Robot fingers carry cords and a sensor lead inside their first link, a metal channel that is open at the back. Design its lid; 800 are needed a year.

Origin on the knuckle's axis, z toward the tip, y to the back.
- The link is 17 wide and 16 deep outside, corners R6. Its channel spans x = ±4.5. Between z = 10 and 29.5 its walls end at y = 1.5, with R2.1 in the corners of this cut and M1.6 threads 3.4 deep at (x, z) = (6.2, 14.25) and (-6.2, 25.25).
- At the knuckle a pulley with a rim of 7.6 radius turns with the link.
- At the next joint, z = 38, wheels of 6.1 radius turn between the next link's cheeks, which are 7.2 apart inside and have noses of 5.6 radius.
- The lead is a bundle of four fine wires and must stay near the middle of the channel, clear of the cords.
- A drum that anchors one of the cords lies across the channel at z = 19.75 and reaches up to y = 0.6.
- The lid completes the link's outline and shields both joints from behind as far as they allow.

It closes a channel and bears no load from the grip, so PA12 is strong enough. Sintering forms the clip and the pockets along with the rest.

The body fills the cut between z = 10.25 and 29.25 and follows the link's rounded outline. A roof 1.4 mm thick runs on from it both ways. Toward the knuckle it stops at z = 5: there the pulley's rim has dropped to y = 5.7, under the roof's 6.6, while at the axis it would strike. Toward the next joint it reaches z = 38 and passes 0.5 mm above the wheels.

A clip under the roof, 2 mm long with a 1.5 mm bore and a 0.7 mm slit, holds the lead at y = 2.5.

The M1.6 x 4 screws sit in pockets on 1.2 mm floors, which leaves 2.8 mm of thread in the link. The heads stay below the outline.

The model, in build123d:

```python
"""Proximal cover."""

from types import SimpleNamespace as Sizes
from build123d import *

CORNER = 2.1  # inside corner left by a 4 mm cutter
PRESS_SEAT = {1.5: 1.49, 2: 1.99, 3: 2.985, 4: 3.985}  # reamed for m6 dowels; tighter, and the 7075 forks would yield
CLEAR = {1.6: 1.9, 2: 2.4, 2.5: 2.9, 3: 3.4, 4: 4.5}  # clearance holes
BUSH_FLANGE = 0.5
SIDE_PLAY = 0.05


def joint(pin, seat, length, flange_d, inner, outer):
    """The bush's sizes, and the two faces of each cheek that holds one."""
    return Sizes(pin=pin, pin_seat=PRESS_SEAT[pin], seat=seat, length=length, flange_d=flange_d, inner=inner, outer=outer, fork=outer + BUSH_FLANGE + SIDE_PLAY)


SMALL, LARGE = joint(2, 3.5, 2.5, 5.5, 3.6, 5.9), joint(3, 4.5, 3, 7.5, 4.5, 7)
KNUCKLE_PULLEY = Sizes(r=7, joint=LARGE, anchor_r=4.8, anchor=45, pin_r=4.8, pins=(180,), hub=3.2)
KNUCKLE_RANGE = 87
ROOF_T = 1.4
NOSE_Z = 5
GAP = 0.3
PROXIMAL = Sizes(length=38, w=8.5, d=8, r=6, root=LARGE, end=SMALL, pulley=KNUCKLE_PULLEY, side=1, nose=6.5, recess=8.5, bend=KNUCKLE_RANGE, end_r=7, slot=6.85, lid=(10, 29.5), stagger=5.5)
LID_Y, LID_FLOOR, LID_GAP, LID_SCREW_IN = 1.5, 1.2, 0.25, 1.7
CLIP_Y, CLIP_D, CLIP_W, CLIP_L = 2.5, 1.5, 3.2, 2  # holds the sensor lead under each link cover
ROOF_END_W = 4.2  # half the width of the roof's end, at the next joint
UP = (Align.CENTER, Align.CENTER, Align.MIN)
Y = Vector(0, 1, 0)


def side_view(x=0.0):
    """Sketch in (y, z), extrude toward +x."""
    return Plane.YZ.offset(x)


def front_view(y=0.0):
    """Sketch in (x, z), extrude toward -y."""
    return Plane.XZ.offset(-y)


def span(u0, u1, v0, v1, r=0.0, mode=Mode.ADD):
    """A rectangle between limits, in the open sketch."""
    with Locations(((u0 + u1) / 2, (v0 + v1) / 2)):
        if r:
            RectangleRounded(abs(u1 - u0), abs(v1 - v0), r, mode=mode)
        else:
            Rectangle(abs(u1 - u0), abs(v1 - v0), mode=mode)


def hole(at, along, d, depth, mouth=0.0):
    """A flat-bottomed hole, with a 90 degree mouth of that diameter."""
    with Locations(Plane(origin=at, z_dir=along)):
        Cylinder(d / 2, depth, align=UP, mode=Mode.SUBTRACT)
        if mouth:
            Cone(mouth / 2, d / 2, (mouth - d) / 2, align=UP, mode=Mode.SUBTRACT)


def lid_screws(k):
    return [(s * (k.root.inner + LID_SCREW_IN), sum(k.lid) / 2 - s * k.stagger) for s in (-1, 1)]


k = PROXIMAL

middle, roof = sum(k.lid) / 2, k.d - ROOF_T
with BuildPart() as cover:
    with BuildSketch(side_view()):
        span(LID_Y, 2 * k.d, k.lid[0] + LID_GAP, k.lid[1] - LID_GAP, CORNER)
    extrude(amount=k.w + 1, both=True)
    with BuildSketch(Plane.XY.offset(NOSE_Z)):  # the roof runs on over the next joint
        half = min(k.root.inner, k.end.inner) - GAP
        span(-half, half, roof, 2 * k.d)
    extrude(amount=k.length - NOSE_Z)
    with BuildSketch(Plane.XY.offset(k.length)):
        span(-ROOF_END_W, ROOF_END_W, roof, 2 * k.d)
    extrude(amount=GAP - k.slot)
    with BuildSketch():
        RectangleRounded(2 * k.w, 2 * k.d, k.r)
        span(2 * GAP - k.root.inner, k.root.inner - 2 * GAP, -k.d, roof, mode=Mode.SUBTRACT)
    extrude(amount=k.length, mode=Mode.INTERSECT)
    with BuildSketch(Plane.XY.offset(middle)):  # clip for the sensor lead
        span(-CLIP_W / 2, CLIP_W / 2, CLIP_Y - CLIP_W / 2, roof)
        with Locations((0, CLIP_Y)):
            Circle(CLIP_D / 2, mode=Mode.SUBTRACT)
        span(-0.35, 0.35, 0, CLIP_Y, mode=Mode.SUBTRACT)
    extrude(amount=CLIP_L / 2, both=True)
    with BuildSketch(front_view(LID_Y + LID_FLOOR)):  # pockets for the screw heads
        for x, z in lid_screws(k):
            SlotCenterPoint((2 * x, z), (x, z), 3.4)
    extrude(amount=-k.d, mode=Mode.SUBTRACT)
    for x, z in lid_screws(k):
        hole((x, LID_Y, z), Y, CLEAR[1.6], LID_FLOOR)

result = cover.part
```
